This cover closes the rear of a hydraulic motor, and a commutator slides on its inner face. That face is the datum; depths run rearward.

- Ring clamped against it: 125 mm across, plain, so the 112 x 2 mm O-ring belongs in the cover.
- Commutator seal: runs on the face between 14.8 and 28.7 mm radius.
- Link nose: enters 1.8 mm, sweeping 11.6 mm radius. It needs a stop 0.6 mm further back.
- Bolts: seven, 9.53 mm, on 49 mm radius. Their 20.6 mm flanged heads seat at 9 mm depth with 37 kN each. The shanks stand in oil, so each needs a 10.5 x 1.5 mm O-ring under its head.
- Up to 155 bar over the whole inside.
- Room: 40 mm behind the face. Outdoor use, 10,000 a year.

Pressure bends the cover most at its middle, so that is where the metal goes. The plate is 12.5 mm thick with a 7 mm dome on its back, 70 mm across at the foot. After the nose recess 17.1 mm remains at the centre. A plain 12.5 mm disc held at the bolts would see 1.24 × 15.5 × (49 / 12.5)² = 295 MPa, under GJS-600's yield of 370 MPa, and the thicker middle brings that down. The dome costs little in a sand casting.

The recess is 25 mm across and 2.4 mm deep. It clears the nose and stops it, and its edge at 12.5 mm radius stays inside the seal's track.

Each head sits in a 25 mm spot face. A 13.5 mm counterbore, 1.2 mm deep, holds the small O-ring, so the head bears on iron round it: about 190 mm² at 195 MPa.

The rim steps down to 6.5 mm outside 117 mm. The inner face is ground, with a 3 mm wide O-ring groove.

The part in CadQuery (millimetres):

```python
"""End cover. The inner face lies at z = COVER_T and rearward is -Z; z = 0 is the plate's back, at the dome's foot."""

import cadquery as cq

BLEND = 3
STACK_D, SEAM = 125, 0.5
COVER_T = 12.5
COVER_RIM = 6.5
BOLT_R = 49
SLOT_W = 10
SEAL_R = 57
GROOVE_W = 3
GROOVE_DEPTH = 1.5
COVER_STEP_D, DOME_D, DOME_H, COVER_RECESS_D, COVER_RECESS_DEPTH = 117, 70, 7, 25, 2.4
STEP_FILLET = 1
SPOT_D = 25
SPOT_DEPTH = 3.5
BOLT_SEAT_D = 13.5
BOLT_SEAT_DEPTH = 1.2
ROLLERS = 7


def make_cover_casting():
    step_z = COVER_T - COVER_RIM
    return (
        cq.Workplane("XZ")
        .moveTo(0, -DOME_H)
        .lineTo(DOME_D / 2 - DOME_H, -DOME_H)
        .lineTo(DOME_D / 2, 0)
        .lineTo(COVER_STEP_D / 2, 0)
        .lineTo(COVER_STEP_D / 2, step_z - STEP_FILLET)
        .tangentArcPoint((STEP_FILLET, STEP_FILLET))
        .lineTo(STACK_D / 2, step_z)
        .lineTo(STACK_D / 2, COVER_T)
        .lineTo(0, COVER_T)
        .close()
        .revolve(360, (0, 0, 0), (0, 1, 0))
        .edges()
        .filter(lambda e: e.geomType() == "CIRCLE" and e.radius() < DOME_D / 2 + 0.1)
        .fillet(BLEND)
        .edges(cq.selectors.RadiusNthSelector(-1))
        .chamfer(SEAM)
    )


def make_bolt_cuts(diameter, depth):
    return (
        cq.Workplane("XY")
        .polarArray(BOLT_R, 0, 360, ROLLERS)
        .circle(diameter / 2)
        .extrude(depth)
    )


top = cq.Workplane("XY", origin=(0, 0, COVER_T))
groove = (
    top.circle(SEAL_R + GROOVE_W / 2)
    .circle(SEAL_R - GROOVE_W / 2)
    .extrude(-GROOVE_DEPTH)
)
recess = (
    cq.Workplane("XY", origin=(0, 0, COVER_T))
    .circle(COVER_RECESS_D / 2)
    .extrude(-COVER_RECESS_DEPTH)
)

result = (
    make_cover_casting()
    .cut(groove)
    .cut(recess)
    .cut(make_bolt_cuts(SLOT_W, COVER_T))
    .cut(make_bolt_cuts(SPOT_D, SPOT_DEPTH))
    .cut(make_bolt_cuts(BOLT_SEAT_D, SPOT_DEPTH + BOLT_SEAT_DEPTH))
)
```
